- Job: carry the flux of a 100 VA transformer through the coil and back round both sides. A separate straight yoke closes the open end.
- Datum: centre line of the coil.
- Coil former: bore 28.3 x 43.3 mm, height 41.5 mm, with 0.2 mm of film under it. Coil and side liners reach 27.9 mm to each side.
- Yoke: 84 wide, 14 high, 43 mm deep, in the same sheet. It butts on the open end and is welded along the two outer sides.
- Below: a flat steel saddle, 73 x 41 mm, welded on.
- Winding: 2.68 turns per volt at 50 Hz. Flux density stays under 1.6 T.
- Surroundings: 40 °C cabinet air, no fan.
- 20,000 a year. Sheet waste matters to the cost.

The coil's bore sets a 28 mm middle leg and a 43 mm stack, leaving 0.3 mm in each direction. With 96% iron, that gives 1 / (4.44 x 50 x 2.68 x 0.001156) = 1.45 T.

Each outer leg carries half the flux, so it is 14 mm wide, as is the back. The windows are 14 x 42 mm, which clears the liners by 0.1 mm a side and the former by 0.3 mm in height. Two facing sheets then leave two 84 x 14 mm pieces, exactly the yoke's sheet, so the windows are not scrap.

The stack is built of 0.5 mm M400-50A sheets, stamped and interlocked in the die. At the open end each outer side has a groove 0.4 mm deep for the weld to the yoke. The lower corners are rounded to 3 mm, and the back has two 4.6 mm holes.

The part in build123d (millimetres):

```python
"""E stack."""

from build123d import *

CORE_W = 84
STACK = 43
LEG, TONGUE, WINDOW_H = CORE_W / 6, CORE_W / 3, CORE_W / 2
CORE_HOLE, CORE_R, SEAM_R, SEAM_DEPTH = 4.6, 3, 5, 0.4
FROM_Y = (Align.CENTER, Align.MIN)

with BuildPart() as stack:
    with BuildSketch(Plane.XZ) as sheet:
        Rectangle(CORE_W, LEG + WINDOW_H, align=FROM_Y)
        fillet(sheet.vertices().group_by(Axis.Y)[0], CORE_R)
        with Locations((0, LEG)), GridLocations(TONGUE + LEG, 0, 2, 1):
            Rectangle(LEG, WINDOW_H, align=FROM_Y, mode=Mode.SUBTRACT)
        with Locations((0, LEG / 2)), GridLocations(CORE_W - LEG, 0, 2, 1):
            Circle(CORE_HOLE / 2, mode=Mode.SUBTRACT)
        with Locations((0, LEG + WINDOW_H)), GridLocations(CORE_W + 2 * (SEAM_R - SEAM_DEPTH), 0, 2, 1):
            Circle(SEAM_R, mode=Mode.SUBTRACT)  # weld grooves
    extrude(amount=STACK / 2, both=True)

result = stack.part
```
